Palm and thumb bear on this soft cover of the upper handle of a pair of snips. Datum: handle pivot, centre plane; x back, y outward.

- It is bonded and keyed to a PP core: a sleeve 16.2 mm wide from about x = 69 to 174, its outer side rising from y = 22 to 27, with six open windows along the inner corners.
- The core slides on to the handle's steel tang, 13.2 mm wide in front and 11.2 mm at its end, x = 171. Three barbs 0.6 mm high on each inner edge of the tang snap into the windows.
- The core has a fin 4.4 mm thick, up to y = 33 near x = 77. The cover must make a guard of it that stops the hand from sliding toward the jaws.
- A parked latch reaches back to x = 64 on the upper side.
- The opposite grip closes in: stay above y = 6 at x = 171.
- For hand span, stay below y = 32 at x = 140.
- The palm presses with up to 356 N at x = 140, sometimes wet or oily.
- Make 50,000 a year.

Thermoplastic rubber, moulded as a second shot over the core, gives a soft surface and flows into the windows, so it is locked as well as bonded. The rubber there is about 3 mm deep and yields to the tang's barbs, which sink 0.6 mm into it and catch on the hard front edges of the windows.

The body is an oval 21 mm thick, which leaves about 2.4 mm of rubber on the core's flanks. Its outer side lies at y = 28.4 where the palm presses, and its inner side ends at y = 11.6, clear of the opposite grip. From the parting plane the flanks lean in by 2° of draft, so the grip leaves the mould.

In front, a collar 3.6 mm thick and slanted by 32° finishes the mouth. Close behind it the guard wraps the fin and rises to y = 38.3, thinning toward its top. A shallow scoop for the thumb, with a floor of 44 × 6 mm, runs out toward the front of the upper flank; at its deep rear end only 0.9 mm of rubber is left over the core. The rear end is fully rounded.

The part in CadQuery (millimetres):

```python
"""Thumb grip."""

import math
import cadquery as cq

SHEET_T = 1.6
CHANNEL_W = 10
BEND_R = 3.2
HANDLE_W = CHANNEL_W + 2 * SHEET_T
BACK_START, BACK_FALL = (28, 25.1), 7.5
KNEE_X, KNEE_R, TANG_RISE, TANG_END = 66, 120, 3, 171
TANG_AXIS, TANG_TAPER = 4, 0.6  # the way that the grip goes on, and how the tang's cheeks close in toward its end
CHEEK_EDGE = (1.5, -6.9), (71, 7), (112, 13.7), (TANG_END, 18.5)  # inside the grip
BARBS = 3
BARB_FROM = 12
BARB_PITCH = 10
WINDOW_L, WINDOW_Z = 4, 4.5  # the window for a barb, across the core's corner; the skin fills it
THUMB_ROWS = [(62, 2.5, 23.5, 10.2), (73, 3.7, 23.8, 10.2), (85, 5.6, 24.5, 10.4), (100, 8, 26.1, 10.5), (115, 9.8, 27.6, 10.5),
              (130, 10.6, 28.2, 10.5), (145, 11, 28.5, 10.5), (158, 11.3, 28.6, 10.3), (171, 11.6, 28.6, 10)]
CORE_T, CORE_FLOOR, CORE_R, CORE_DRAFT = 1.5, 3, 2, 1  # the core's wall, end wall and edges
FIN_T, FIN_DRAFT, FIN_SKIN = 4.4, 10, 1.3  # its fin in the guard
GRIP_DRAFT, GUARD_FULL = 2, 0.7
COLLAR_AT, COLLAR_SLANT, COLLAR_W, COLLAR_H, COLLAR_T = (69, 13), 32, 24.4, 23.6, 3.6
THUMB_GUARD = [(18, 68, 90, 7.6), (22.5, 69, 85.5, 6.8), (25.5, 72, 81.8, 5.8), (29, 73.9, 80.5, 5),
               (33, 74.4, 79.4, 4.2), (36.5, 74.7, 78.4, 3.3), (38.3, 75.6, 77.4, 1.8)]
PANEL_AT, PANEL_L, PANEL_W, PANEL_R, PANEL_SLANT, PANEL_TILT = (106, 16, 9.6), 44, 6, 2.5, 7, 1.5  # thumb scoop, running out in front
GRIP_SQUEEZE = 0.05  # the pocket is so much under the tang on each side


def tan(degrees):
    return math.tan(math.radians(degrees))


def polar(length, degrees):
    return cq.Vector(length * math.cos(math.radians(degrees)), length * math.sin(math.radians(degrees)), 0)


def channel(inset, depth=45, taper=TANG_TAPER):
    """All that the handle's back and cheeks enclose, inset from their outside. Behind the knee it tapers."""
    knee = cq.Vector(KNEE_X, BACK_START[1] - (KNEE_X - BACK_START[0]) * tan(BACK_FALL), 0)
    bend = KNEE_R * tan((BACK_FALL + TANG_RISE) / 2)
    start, bend_start = knee - polar(90, -BACK_FALL), knee - polar(bend, -BACK_FALL)
    tang, end = knee + polar(bend, TANG_RISE), knee + polar(120, TANG_RISE)
    front = (
        cq.Workplane("XY")
        .moveTo(start.x, start.y)
        .lineTo(bend_start.x, bend_start.y)
        .tangentArcPoint(tang, relative=False)
        .wire()
    )

    def section(at, degrees, width):
        half, r = width / 2 - inset, BEND_R + SHEET_T - inset
        return (
            cq.Workplane(cq.Plane(at, cq.Vector(0, 0, 1), polar(1, degrees)))
            .moveTo(-half, depth)
            .lineTo(-half, inset + r)
            .tangentArcPoint((-half + r, inset), relative=False)
            .lineTo(half - r, inset)
            .tangentArcPoint((half, inset + r), relative=False)
            .lineTo(half, depth)
            .close()
        )

    end_w = HANDLE_W - 2 * (end - tang).Length * tan(taper)
    rear = cq.Solid.makeLoft([section(tang, TANG_RISE, HANDLE_W).val(), section(end, TANG_RISE, end_w).val()], True)
    return (
        section(start, -BACK_FALL, HANDLE_W)
        .sweep(front, transition="transformed")
        .union(cq.Workplane(obj=rear))
    )


MOUTH = cq.Plane(cq.Vector(*COLLAR_AT), polar(1, 90 + COLLAR_SLANT), polar(1, COLLAR_SLANT))
CORE_END = cq.Vector(*CHEEK_EDGE[-1]) + polar(CORE_FLOOR, TANG_AXIS) + polar(CORE_T, TANG_AXIS - 90)


def oval(plane, low, high, half, full=1):
    """A grip's section from low to high on the plane; its flanks lean in from the parting."""
    mid, reach, lean = (low + high) / 2, full * (high - low) / 2, half * tan(GRIP_DRAFT)
    crown = half * 16 / (10 + 5 * full)

    def flank(v):
        return [(low, 0), (low + lean, full * v), (mid - reach + lean, v),
                (mid + reach - lean, v), (high - lean, full * v), (high, 0)]

    return plane.bezier(flank(crown)).bezier(flank(-crown)[::-1]).close()


def pocket():
    cheeks = (
        cq.Workplane("XY")
        .polyline([*CHEEK_EDGE, (TANG_END, 40), (CHEEK_EDGE[0][0], 40)])
        .close()
        .extrude(HANDLE_W, both=True)
        .translate((0, GRIP_SQUEEZE, 0))
    )
    return channel(GRIP_SQUEEZE).intersect(cheeks)


def window(k):
    """The window for one barb; x points along the tang's edge."""
    start, end = [cq.Vector(*corner) for corner in CHEEK_EDGE[1:3]]
    low, high, rise = -3, 0.5, 5
    grow = 2 * rise * tan(CORE_DRAFT)
    return (
        cq.Workplane(cq.Plane(start, end - start, cq.Vector(0, 0, 1)))
        .workplane(offset=WINDOW_Z)
        .center(BARB_FROM + k * BARB_PITCH + WINDOW_L / 2, (low + high) / 2)
        .rect(WINDOW_L, high - low)
        .workplane(offset=rise)
        .rect(WINDOW_L + grow, high - low + grow)
        .loft(ruled=True)
    )


def core(guard):
    """The core as a cutter: solid where the tang goes, with a fin for the guard and windows for the barbs."""
    rim, fin = [(x, y - CORE_T) for x, y in CHEEK_EDGE[:-1]], guard[:-2]
    top = CORE_END + polar(25, 90 + TANG_AXIS)
    sleeve = (
        cq.Workplane("XY")
        .polyline([*rim, (CORE_END.x, CORE_END.y), (top.x, top.y), (rim[0][0], 40)])
        .close()
        .extrude(HANDLE_W / 2 + CORE_T, taper=CORE_DRAFT)
        .faces(">Z")
        .edges()
        .fillet(CORE_R)
        .intersect(channel(-CORE_T, taper=0))
    )
    sleeve = sleeve.union(
        cq.Workplane("XY")
        .polyline([(rear - FIN_SKIN, y) for y, _, rear, _ in fin] + [(front + FIN_SKIN, y) for y, front, *_ in fin[::-1]])
        .close()
        .extrude(FIN_T / 2, taper=FIN_DRAFT)
    )
    for k in range(BARBS):
        sleeve = sleeve.cut(window(k))
    return sleeve.mirror("XY", union=True)


def skin(rows, guard, insert):
    """Body, slanted collar and guard, moulded round the core."""
    end, low, high, _ = rows[-1]
    middle = (low + high) / 2
    sections = [oval(cq.Workplane("YZ", origin=(x, 0, 0)), *row).val() for x, *row in rows]
    body = cq.Workplane(obj=cq.Solid.makeLoft(sections))

    # round end: the lower half of the last section, turned about its middle
    below = cq.Solid.makeBox(20, 20, 40, cq.Vector(end - 10, middle - 20, -20))
    half = cq.Face.makeFromWires(sections[-1]).intersect(below).Faces()[0]
    tip = cq.Solid.revolve(half, 180.0, cq.Vector(end, middle, 0), cq.Vector(end, middle, 1))

    guard_sections = [oval(cq.Workplane("XZ", origin=(0, y, 0)), *row, GUARD_FULL).val() for y, *row in guard]
    return (
        body.union(cq.Workplane(obj=tip))
        .cut(cq.Workplane(MOUTH).workplane(offset=COLLAR_T / 2).rect(60, 60).extrude(-30))
        .union(oval(cq.Workplane(MOUTH), -COLLAR_W / 2, COLLAR_W / 2, COLLAR_H / 2).extrude(COLLAR_T))
        .union(cq.Workplane(obj=cq.Solid.makeLoft(guard_sections)))
        .cut(pocket())
        .cut(insert)
    )


def panel(rise):
    return cq.Sketch().rect(PANEL_L + 2 * rise, PANEL_W + 2 * rise).vertices().fillet(PANEL_R + rise)


scoop = (
    cq.Workplane("XY", origin=PANEL_AT)
    .transformed(rotate=(0, 0, PANEL_SLANT))
    .transformed(rotate=(0, PANEL_TILT, 0))
    .placeSketch(panel(0), panel(2).moved(cq.Location(cq.Vector(0, 0, 2))))
    .loft()
)

result = skin(THUMB_ROWS, THUMB_GUARD, core(THUMB_GUARD)).cut(scoop)
```
